Design the upper cover of a micro servo; it also mounts the servo. Datum: centre of its seam with the 23 x 12 mm case below, z up. The airframe's two 2 mm screws are 28.4 apart along x, heads 5 mm.

Output axis, x = 5.6: a 9.96 wheel at z = 0.8 to 2.1, a 9.76 wheel at 4.8 to 9.3, then a 4.96 journal up to 11.8. A lug 2.4 wide, at radius 3.3 to 4.85, rises to 10.25 and must stop 95 degrees either side of +x, under 0.18 N m. Side load on the journal is up to 46 N.

Pin axis, x = -0.4: a 9.56 wheel at 2.4 to 4.5, a 3.72 pinion to 9.3, a 2 mm thrust face at 9.5, and the 1 mm pin's end at 10.7.

Four 1 mm thread-forming screws at (±10.1, ±4.6) reach 3.2 in. The case's lips stand 0.5 up, 0.86 inside its outline. A 6.1 x 9.9 x 0.1 label goes on the roof.

The wheels nearly fill the 12 mm width, so the walls are 0.8 and the material is nylon, which fills them. That leaves 10.4 inside for the 9.96 wheel, with a shallow relief in the end wall where it comes closest.

Only the output wheel and the tall pinion need the full height. They get a tower 11.8 across and a 6 mm boss, and the roof stays low elsewhere. The journal runs in a reamed 5.0 collar 1.76 long: 46 N over about 8 mm² is 6 MPa. The pin's end sits in a 1.03 blind socket.

Two 1.4 mm ribs beside the collar form the stops. They point down, so the core draws straight and the cover lowers over the gear.

The tabs are 2.4 thick, with 2.6 holes opened by 1.6 slots. The screws form their threads in 0.8 pilots 4.8 deep. The label lies in a recess 0.15 deep.

The part in build123d (millimetres):

```python
"""Top cover. Heights are from the base of the case, so the seam lies at z = 16.5."""

from math import radians, tan
from build123d import *

CASE_L, CASE_W, CASE_R = 23, 12, 0.8  # at the upper seam
TOP_SEAM = 16.5
TAB_TOP = 18.9
ROOF = 23.7
TOWER_TOP = 27.7
DRAFT = 0.5
EDGE_R, TOWER_EDGE_R, ROOT_R = 0.15, 0.3, 0.2
TAB_SPAN, TAB_HOLES, TAB_HOLE_D, TAB_SLOT = 33.2, 28.4, 2.6, 1.6
BEVEL_L, BEVEL_H = 0.9, 1.2
TOWER_D, BOSS_D, DISC_D, DISC_H = 11.8, 6, 2.6, 0.2
LABEL_X = -7.1
LABEL_L = 6.1
LABEL_W = 9.9
LABEL_R = 0.6
LABEL_MARGIN, LABEL_SINK = 0.25, 0.15
WALL = 1
GEAR_WALL = 0.8
ROOF_WALL = 1
LEAD_IN = 0.15
SCREW_X = 10.1
SCREW_Y = 4.6
POST_D = 2.3
PILOT_D, PILOT_DEPTH, INNER_R = 0.8, 4.8, 0.25
PIN_BOSS_D = 2.6
WELL_H = 0.8
RELIEF_L, RELIEF_W = 0.2, 3.2  # in the end wall, for the second wheel
COLLAR_D, STOP_W = 6.2, 1.4  # the output's bearing and the stop ribs
DECK_TOP = TOP_SEAM - WELL_H
GEAR_CENTRES = 6
STAGES = [(0.3, 7, 32, 1, 0.4, 2.85, 9.32, 0.095),
          (2 * GEAR_CENTRES / 52, 10, 42, 1.3, 0.4, 2.93, 9.96, 0.05),
          (2 * GEAR_CENTRES / 38, 9, 29, 2.1, 0.35, 3.65, 9.56, 0.05),
          (0.4, 7, 23, 4.5, 0.2, 3.72, 9.76, 0.06)]
WHEEL_GAP = 0.3
END_PLAY = 0.14
SPIGOT_H = 0.2
OUT_X = 5.6
PIN_X = OUT_X - GEAR_CENTRES
WHEEL_Z = [DECK_TOP + WHEEL_GAP + sum(stage[3] + WHEEL_GAP for stage in STAGES[:k]) for k in range(4)]
WHEEL_TOP = WHEEL_Z[3] + STAGES[3][3]
PIN_D, PIN_L, PIN_Z, PIN_FIT = 1, 13, 14.2, 0.03  # tight in the deck, free in the cover, shut in between two blind holes
BEARING_D = 5
LUG_W = 2.4
TRAVEL = 95  # each way from the centre to a stop
UP = (Align.CENTER, Align.CENTER, Align.MIN)
CORNERS = [(x, y) for x in (-SCREW_X, SCREW_X) for y in (-SCREW_Y, SCREW_Y)]


def level(z):
    return Plane.XY.offset(z)


def hanging(z):
    """A sketch plane at height z from which features grow downward."""
    return Plane(origin=(0, 0, z), x_dir=(1, 0, 0), z_dir=(0, 0, -1))


def case_outline(grow=0):
    """The case's outline at the upper seam, larger by so much a side."""
    with BuildSketch() as outline:
        RectangleRounded(CASE_L + 2 * grow, CASE_W + 2 * grow, max(CASE_R + grow, 0.3))
    return outline.sketch


def lead_in(d, size=LEAD_IN):
    """The cone that chamfers a hole's mouth at z = 0; the hole runs toward +z."""
    with BuildPart() as cone:
        Cone(d / 2 + size, d / 2, size, align=UP)
    return cone.part


ceiling, tower_ceiling, collar = ROOF - ROOF_WALL, TOWER_TOP - GEAR_WALL, WHEEL_TOP + END_PLAY
pin_boss = collar + SPIGOT_H
end = CASE_L / 2 - (ROOF - TOP_SEAM) * tan(radians(DRAFT))
with BuildPart() as tabs:
    with BuildSketch(level(TOP_SEAM)):
        RectangleRounded(TAB_SPAN, CASE_W, CASE_R)
    extrude(amount=TAB_TOP - TOP_SEAM, taper=DRAFT)
    fillet(tabs.edges().group_by(Axis.Z)[-1], EDGE_R)
    with BuildSketch(level(TOP_SEAM)):
        with GridLocations(TAB_HOLES, 0, 2, 1):
            Circle(TAB_HOLE_D / 2)
        with GridLocations(TAB_SPAN, 0, 2, 1):
            Rectangle(TAB_SPAN - TAB_HOLES, TAB_SLOT)
    extrude(amount=TAB_TOP - TOP_SEAM, mode=Mode.SUBTRACT)
with BuildPart() as tower:
    for x, d in ((OUT_X, TOWER_D), (PIN_X, BOSS_D)):
        with BuildSketch(level(ceiling)):
            with Locations((x, 0)):
                Circle(d / 2)
        extrude(amount=TOWER_TOP - ceiling, taper=DRAFT)
    fillet([e for e in tower.edges() if abs(e.center().X - PIN_X) < BOSS_D / 2 and abs(e.center().Y) > 1 and ceiling + 1 < e.center().Z < TOWER_TOP - 1], TOWER_EDGE_R)
    fillet(tower.faces().sort_by(Axis.Z)[-1].edges(), TOWER_EDGE_R)
    with Locations((PIN_X, 0, TOWER_TOP)):
        Cylinder(DISC_D / 2, DISC_H, align=UP)
    fillet(tower.edges().group_by(Axis.Z)[-1], DISC_H / 2)
with BuildPart() as room:
    with BuildSketch(level(TOP_SEAM)):
        add(case_outline(-GEAR_WALL))
    extrude(amount=ceiling - TOP_SEAM, taper=DRAFT)
    fillet(room.edges().group_by(Axis.Z)[-1], ROOT_R)
    with BuildSketch(level(TOP_SEAM)):
        with Locations((CASE_L / 2 - GEAR_WALL, 0)):
            RectangleRounded(2 * RELIEF_L, RELIEF_W, EDGE_R)
    extrude(amount=WHEEL_Z[2] + WHEEL_GAP - TOP_SEAM, taper=DRAFT)
    with BuildSketch(hanging(ceiling)):
        with Locations(CORNERS):
            Circle(POST_D / 2 + 0.1)
    extrude(amount=ceiling - TOP_SEAM, taper=DRAFT, mode=Mode.SUBTRACT)
    for x, d, top in ((PIN_X, BOSS_D, pin_boss), (OUT_X, TOWER_D, tower_ceiling)):
        with BuildSketch(level(ceiling - WALL)):
            with Locations((x, 0)):
                Circle(d / 2 - GEAR_WALL)
        extrude(amount=top - ceiling + WALL, taper=DRAFT)
        fillet(room.edges().group_by(Axis.Z)[-1], INNER_R)
    with BuildSketch(level(collar)):  # bearing collar and the two stop ribs
        with Locations((OUT_X, 0)):
            Circle(COLLAR_D / 2)
        for side in (1, -1):
            with Locations(Location((OUT_X, 0), side * TRAVEL) * Location((TOWER_D / 4, side * (LUG_W + STOP_W) / 2))):
                Rectangle(TOWER_D / 2, STOP_W)
    extrude(amount=tower_ceiling - collar, mode=Mode.SUBTRACT)
    with Locations((PIN_X, 0, pin_boss)):  # boss round the pin's socket
        Cylinder(PIN_BOSS_D / 2, WALL, align=UP, mode=Mode.SUBTRACT)
with BuildPart() as cover:
    with BuildSketch(level(TOP_SEAM)):
        add(case_outline())
    extrude(amount=ROOF - TOP_SEAM, taper=DRAFT)
    fillet(cover.edges().group_by(Axis.Z)[-1], EDGE_R)
    with BuildSketch(Plane.XZ):
        Polygon((-end - BEVEL_L, ROOF - 2 * BEVEL_H), (-end + 2 * BEVEL_L, ROOF + BEVEL_H), (-end - BEVEL_L, ROOF + BEVEL_H), align=None)
    extrude(amount=CASE_W, both=True, mode=Mode.SUBTRACT)
    add(tabs.part)
    add(tower.part)
    with BuildSketch(Plane.XZ):  # blends at the roots of the tabs
        with Locations((-CASE_L / 2 + (TAB_TOP - TOP_SEAM) * tan(radians(DRAFT)) - ROOT_R, TAB_TOP + ROOT_R)):
            Rectangle(2 * ROOT_R, 2 * ROOT_R, align=(Align.MIN, Align.MAX))
            Circle(ROOT_R, mode=Mode.SUBTRACT)
        mirror(about=Plane.YZ)
    extrude(amount=CASE_W / 2 - CASE_R, both=True)
    with BuildSketch(level(ROOF)):
        with Locations((LABEL_X, 0)):
            RectangleRounded(LABEL_L + 2 * LABEL_MARGIN, LABEL_W + 2 * LABEL_MARGIN, LABEL_R + LABEL_MARGIN)
    extrude(amount=-LABEL_SINK, mode=Mode.SUBTRACT)
    add(room.part, mode=Mode.SUBTRACT)
    with Locations((OUT_X, 0, collar)):
        Cylinder(BEARING_D / 2, TOWER_TOP - collar, align=UP, mode=Mode.SUBTRACT)
        add(lead_in(BEARING_D), mode=Mode.SUBTRACT)
    with Locations((PIN_X, 0, pin_boss)):
        Cylinder((PIN_D + PIN_FIT) / 2, PIN_Z + PIN_L + 1.5 * END_PLAY - pin_boss, align=UP, mode=Mode.SUBTRACT)
        add(lead_in(PIN_D + PIN_FIT), mode=Mode.SUBTRACT)
    with Locations([(x, y, TOP_SEAM) for x, y in CORNERS]):
        Cylinder(PILOT_D / 2, PILOT_DEPTH, align=UP, mode=Mode.SUBTRACT)
        add(lead_in(PILOT_D), mode=Mode.SUBTRACT)

result = cover.part
```
